Four of these join the legs of a 27 kg spraying drone to the underside of its body plate. The datum is the point where the leg's axis meets that plate, with x outboard and y fore and aft.

- Leg: carbon tube, 16 mm outside and 12 mm inside, leaning outboard by 21° on its way down. It must be replaceable in the field.
- Plate: level, with captive M3 nuts at x = -9 and 12, y = ±16.5, screwed from below.
- A battery slides past inboard. Its side is at x = -21, from 4 mm below the plate downward.
- Worst load: a landing on one skid, 132 N upward at the leg's foot, 353 mm lower and 135 mm outboard. That is 18 N m.
- Mud, farm chemicals and daily rinsing.
- Quantity: 1,200 a year.

The landing load tries to lever the socket off the plate, so its base is broad: 39 mm from inboard to outboard, which gives the screws their lever. Its 44 mm fore and aft make room for them beside the sleeve, and its sloping top turns the leg 21°. Tipping about the outboard edge, the two inboard screws each see about 132 × 117 / 27 / 2 = 285 N, which M3 carries easily. The inboard face runs parallel to the leg and passes the battery's top edge with 2 mm to spare.

It is milled from 6061-T6 and anodised. The leg goes in wet with a sealant that stays soft: carbon corrodes wet aluminium that it touches, and the leg could seize. The leg enters a 16.05 mm bore 35 mm deep, in a sleeve 21 mm across. One slit and an M3 pinch screw take out the play.

Friction alone shouldn't hold a leg, so an M3 bolt also crosses socket and tube. It runs fore and aft: its holes then lie at the front and back of the tube, where sideways bending stresses it least. Flat seats 20 mm apart take the bolt's head and nut. The plate screws grip 5 mm of metal.

CAD program (CadQuery, mm):

```python
"""Leg socket. The origin is where the leg's axis meets the body plate.
z runs up the leg, so x points outboard and 21 degrees above level; only the plate's screws are placed in its own level x and y."""

import math
import cadquery as cq


def sin(angle):
    return math.sin(math.radians(angle))


def cos(angle):
    return math.cos(math.radians(angle))


M3_CLEAR, M3_SEAT = 3.4, 6.5
CLAMP_PLAY, SLIT = 0.05, 1.5
SAW_D = 32
LEG_LEAN = 21
LEG_D = 16
LEG_SLEEVE = 21
LEG_LUG, LEG_LUG_W, LEG_PINCH = 17, 12, 13
SOCKET_X, SOCKET_W, SOCKET_BASE, SOCKET_L, SOCKET_SEAT = (-19, 17), 44, 12, 42, 7
SOCKET_SCREWS, SOCKET_GRIP, SOCKET_PINCH, SOCKET_SAW_END = [(x, y) for x in (-9, 12) for y in (-16.5, 16.5)], 5, 34, 27
CROSS_Z, CROSS_SEAT, CROSS_HOLE = 19, 10, 3.1  # a bolt through socket and leg


def pinch_hole(lug, origin):
    """The way of an M3 pinch screw, from its seat: spot face, clearance to the slit, thread beyond."""
    seat = cq.Workplane("XZ", origin=origin)
    spot_face = seat.circle(M3_SEAT / 2).extrude(2 * lug)
    clearance = seat.circle(M3_CLEAR / 2).extrude(-lug / 2)
    thread = seat.circle(1.5).extrude(-2 * lug)
    return spot_face.union(clearance).union(thread)


SOCKET_FACE = cq.Plane(origin=(0, 0, 0), xDir=(cos(LEG_LEAN), 0, -sin(LEG_LEAN)), normal=(sin(LEG_LEAN), 0, cos(LEG_LEAN)))
LEG_SAW_X = LEG_D / 2 - 2 + SAW_D / 2

plate = (
    cq.Workplane("XY", origin=(sum(SOCKET_X) / 2, 0, -SOCKET_BASE))
    .rect(SOCKET_X[1] - SOCKET_X[0], SOCKET_W)
    .extrude(2 * SOCKET_BASE)
    .edges("|Z")
    .fillet(4)
    .cut(cq.Workplane(SOCKET_FACE).rect(2 * SOCKET_W, 2 * SOCKET_W).extrude(2 * SOCKET_BASE))
)

lug = (
    cq.Workplane("XY", origin=(LEG_LUG / 2, 0, -SOCKET_L))
    .rect(LEG_LUG, LEG_LUG_W)
    .extrude(SOCKET_L - SOCKET_BASE)
)
sleeve = (
    cq.Workplane("XY", origin=(0, 0, -SOCKET_L))
    .circle(LEG_SLEEVE / 2)
    .extrude(SOCKET_L - SOCKET_BASE)
    .union(lug)
    .edges("|Z")
    .edges("<X")
    .fillet(4.2)
)

socket = (
    plate.union(sleeve)
    .faces("<Z")
    .workplane(origin=(0, 0, 0))
    .cskHole(LEG_D + CLAMP_PLAY, LEG_D + CLAMP_PLAY + 1, 90, depth=SOCKET_L - SOCKET_SEAT)
)

saw = (
    cq.Workplane("XZ", origin=(LEG_SAW_X, 0, -SOCKET_SAW_END - 2 - SOCKET_L / 2))
    .slot2D(SOCKET_L + SAW_D, SAW_D, 90)
    .extrude(SLIT / 2, both=True)
)
socket = socket.cut(saw).cut(pinch_hole(LEG_LUG_W, (LEG_PINCH, -LEG_LUG_W / 2, -SOCKET_PINCH)))

socket = socket.cut(
    cq.Workplane("XZ", origin=(0, 0, -CROSS_Z)).circle(CROSS_HOLE / 2).extrude(LEG_SLEEVE, both=True)
)
for side in (-1, 1):
    socket = socket.cut(
        cq.Workplane("XZ", origin=(0, side * CROSS_SEAT, -CROSS_Z)).circle(3.5).extrude(-side * LEG_SLEEVE)
    )

screw_seats = cq.Workplane(SOCKET_FACE).workplane(offset=-SOCKET_GRIP).pushPoints(SOCKET_SCREWS)
socket = socket.cut(screw_seats.circle(M3_SEAT / 2).extrude(-2 * SOCKET_BASE))
socket = socket.cut(screw_seats.circle(M3_CLEAR / 2).extrude(2 * SOCKET_GRIP))

result = socket
```
